Design the lower half of a turning base for a small toy arm. It slides on a fixed plastic disc, 46 mm across, whose top is 1 mm above the baseboard. It carries a turntable whose underside must lie 3.5 mm above the board.

From the swing axis, with x to the rear:
- an M3 screw is the pivot;
- two tongues of the column, 10 mm long in x and 2.5 mm thick, reach 2 mm below the turntable at y = ±10.65, and must turn the part with them;
- two 2.5 mm tapping screws come down at y = ±15.6 and end 1 mm below the turntable;
- a fixed screw head, 4.5 mm across and 1.7 mm high, stands on the plastic disc at x = 16.

That head must end the swing at 40° clockwise and 25° anticlockwise, seen from above. It may then be hit with 45 N.

The height between the sliding face and the turntable is 2.5 mm, which is one thickness of plywood, so a flat laser-cut disc does it. At 47 mm across it covers the plastic disc fully.

The stop is an arc-shaped slot on a 16 mm radius. It is 5.1 mm wide, which gives the 4.5 mm head 0.3 mm on each side. The head also travels that 0.3 mm, or 1.1°, past the centre of the slot's round end. The end centres therefore lie at 38.9° and 23.9°, and contact comes at 40° and 25°. The head stays 0.8 mm below the turntable, and about 5 mm of rim is left outside the arc.

Two slots of 10.25 x 2.75 mm take the tongues, which carry the turning force. The screws bite 1.8 mm pilot holes. The centre hole is 3.2 mm, for the M3 screw, which turns with the disc in the board's hole.

The part in CadQuery (millimetres):

```python
"""Under disc. Slides on the slip disc, and lifts the turntable's lug clear of the board. The column's tongues key it, and its arc ends the swing."""

import math
import cadquery as cq

PLY = 2.5  # laser-grade basswood plywood; it varies by 0.2, and the slots are cut to each batch as measured
FIT = 0.25  # play of a tab that screws hold in its slot
SLOT = PLY + FIT
RUN = 0.1  # between faces that turn on each other, set by their screw
PIVOT_HOLE = 3.2
PILOT = 1.8
SWING_RANGE = (-40, 25)  # a stop keeps the crank well short of dead centre
UNDER_DISC_D = 47
STOP_X, STOP_PLAY = 16, 0.3  # a screw's head on the board runs in an arc of the under disc
KEY_W = 10
BARREL_GAP = 13.6  # between the two plates that hold a ram by its flange
FOREARM_GAP = BARREL_GAP + 2 * PLY  # a cradle fills it
COLUMN_GAP = FOREARM_GAP + 2 * RUN
FOOT_SCREW_Y = 15.6
SIDE_Y = (COLUMN_GAP + PLY) / 2
TAPPING_HEADS = {2.5: (4.5, 1.7), 3: (5.5, 2)}
TAPPING_SCREWS = {"Small screw": (2.5, 6), "Rack screw": (2.5, 8), "Holder screw": (2.5, 20), "Crank screw": (3, 12)}  # lengths


def polar(radius, angle):
    return radius * math.cos(math.radians(angle)), radius * math.sin(math.radians(angle))


head_d, slack = TAPPING_HEADS[TAPPING_SCREWS["Small screw"][0]][0], math.degrees(STOP_PLAY / STOP_X)
start, end = slack - SWING_RANGE[1], -SWING_RANGE[0] - slack
middle = (start + end) / 2
inner, outer = STOP_X - head_d / 2 - STOP_PLAY, STOP_X + head_d / 2 + STOP_PLAY

result = (
    cq.Workplane("XY")
    .circle(UNDER_DISC_D / 2)
    .circle(PIVOT_HOLE / 2)
    .rarray(1, 2 * SIDE_Y, 1, 2)
    .rect(KEY_W + FIT, SLOT)
    .rarray(1, 2 * FOOT_SCREW_Y, 1, 2)
    .circle(PILOT / 2)
    .moveTo(*polar(inner, start))
    .threePointArc(polar(inner, middle), polar(inner, end))
    .tangentArcPoint(polar(outer, end), relative=False)
    .threePointArc(polar(outer, middle), polar(outer, start))
    .tangentArcPoint(polar(inner, start), relative=False)
    .close()
    .extrude(PLY)
)
```
